Sea water differs in density from place to place, so a closed underwater vehicle is levelled with small ballast pieces, bolted to the wet faces of its two bulkheads. Each piece should weigh about 0.5 N in sea water. On the aft face, one sits on each of two M6 threads 46 mm apart, under an M6 x 12 screw; on the fore face, two are stacked on each of two threads 76 mm apart, under M6 x 16 screws, and every screw needs at least 6 mm of thread. We need 1,800 a year.

The screws set the thickness: 16 mm less 6 mm of thread leaves 10 mm for two pieces, so each may be 5 mm at most. The aft threads limit a round piece to 46 mm across. Aluminium would need about four times the volume of steel for the same weight in water, and doesn't fit.

Stainless steel 316 does, and it stands sea water bare. A disc of 44 mm from 4.76 mm plate, with a 6.6 mm hole, has 7.1 cm³ and weighs 0.48 N in sea water. Two neighbours on the aft face clear each other by 2 mm. Thread engagement is 7.2 mm under one piece and 6.5 mm under two.

A round piece needs no alignment and can't be fitted wrongly. It is cut by laser, outline and hole in one go, with nothing left to machine.

The part in OpenSCAD (millimetres):

```openscad
// Trim weight. Stacked on the wet faces of the two bulkheads until the closed
// vehicle lies level with about 4 N of lift, of which 1.5 N are left at 300 m

$fn = 96;

clearance_m6 = 6.6;  // ISO 273 hole
weight_d = 44;  // a trim weight: 0.5 N in water
weight_t = 4.76;

module weight_outline() {
    difference() {
        circle(d = weight_d);
        circle(d = clearance_m6);
    }
}

module weight() {
    linear_extrude(height = weight_t)
        weight_outline();
}

weight();
```
